The front end of a gripper has an open hole in which its rod slides. This piece closes it, to keep dirt out and grease in.
- Datum: the flat front face, which nothing may stand out from, because the work comes close to it.
- Hole: 4 mm, in anodised aluminium, with a 90° countersink 4.6 mm wide at the face.
- Rod: its end comes to 2.2 mm behind the face, and to 1.9 mm when its rubber stop is fully squeezed.
- No load beyond its own grip. Fitted by hand press, after everything else, from the front.
- 4,000 a year. The mould opens in two halves.

With no load to carry, the plug only has to fit tightly and stay short. I mould it in PA6.

The head is 4.3 mm across with a 0.15 mm rim and a cone below it. At 0.15 mm depth the countersink is also 4.3 mm wide, so the head comes to rest there with its top flush. A shallow dimple marks the middle of the face.

The stem is 1.8 mm long. That leaves 0.4 mm to the rod in normal use and 0.1 mm with its stop fully squeezed. Six ribs on a 3.9 mm core stand to 4.3 mm and are crushed in the 4 mm hole, so the moulding needs no fine tolerance. Their ends taper to start the plug straight.

A solid stem would be thick for so small a piece and could sink. I hollow it from the rear to leave walls of about 0.9 mm, with 1° of draft.

The part in CadQuery (millimetres):

```python
"""Nose plug."""

import cadquery as cq

LEAD = 0.3  # lead-in chamfers
DRAFT = 1  # degrees, on the plug's hollow
GUIDE_D = 4
PLUG_D, PLUG_RIM, PLUG_DIMPLE_D, PLUG_DIMPLE_DEPTH = 4.3, 0.15, 1.2, 0.15
PLUG_L = 1.8
PLUG_WALL = 0.9
RIB_W, RIB_PRESS, RIB_ROOM = 0.3, 0.3, 0.1  # crush ribs stand over their hole's size, and the stem under it


def half_section(*corners):
    """Half section of a round piece about z, from (diameter, z) corners."""
    return cq.Workplane("XZ").polyline([(d / 2, z) for d, z in corners]).close()


def ribbed_stem(hole, length, ribs):
    """A stem along -z whose ribs are crushed in the hole."""
    tips, core = hole + RIB_PRESS, hole - RIB_ROOM
    envelope = half_section(
        (0, 0), (tips, 0), (tips, 2 * LEAD - length), (core - LEAD, -length), (0, -length)
    ).revolve(360, (0, 0, 0), (0, 1, 0))
    bars = (
        cq.Workplane("XY", origin=(0, 0, -length))
        .polarArray(tips / 2, 0, 360, ribs)
        .box(tips, RIB_W, length, centered=(True, True, False))
    )
    return cq.Workplane("XY").circle(core / 2).extrude(-length).union(bars).intersect(envelope)


core = GUIDE_D - RIB_ROOM
stem = ribbed_stem(GUIDE_D, PLUG_L, 6)
# The head's cone stops in the chamfer of the rod guide
head = half_section(
    (0, 0), (PLUG_D, 0), (PLUG_D, -PLUG_RIM), (PLUG_D - 2 * LEAD, -PLUG_RIM - LEAD), (0, -PLUG_RIM - LEAD)
).revolve(360, (0, 0, 0), (0, 1, 0))
hollow = (
    cq.Workplane("XY", origin=(0, 0, -PLUG_L))
    .circle(core / 2 - PLUG_WALL)
    .extrude(PLUG_L - PLUG_WALL, taper=DRAFT)
)
dimple = half_section(
    (0, 0),
    (PLUG_DIMPLE_D, 0),
    (PLUG_DIMPLE_D - 2 * PLUG_DIMPLE_DEPTH, -PLUG_DIMPLE_DEPTH),
    (0, -PLUG_DIMPLE_DEPTH),
).revolve(360, (0, 0, 0), (0, 1, 0))

result = head.union(stem).cut(hollow).cut(dimple)
```
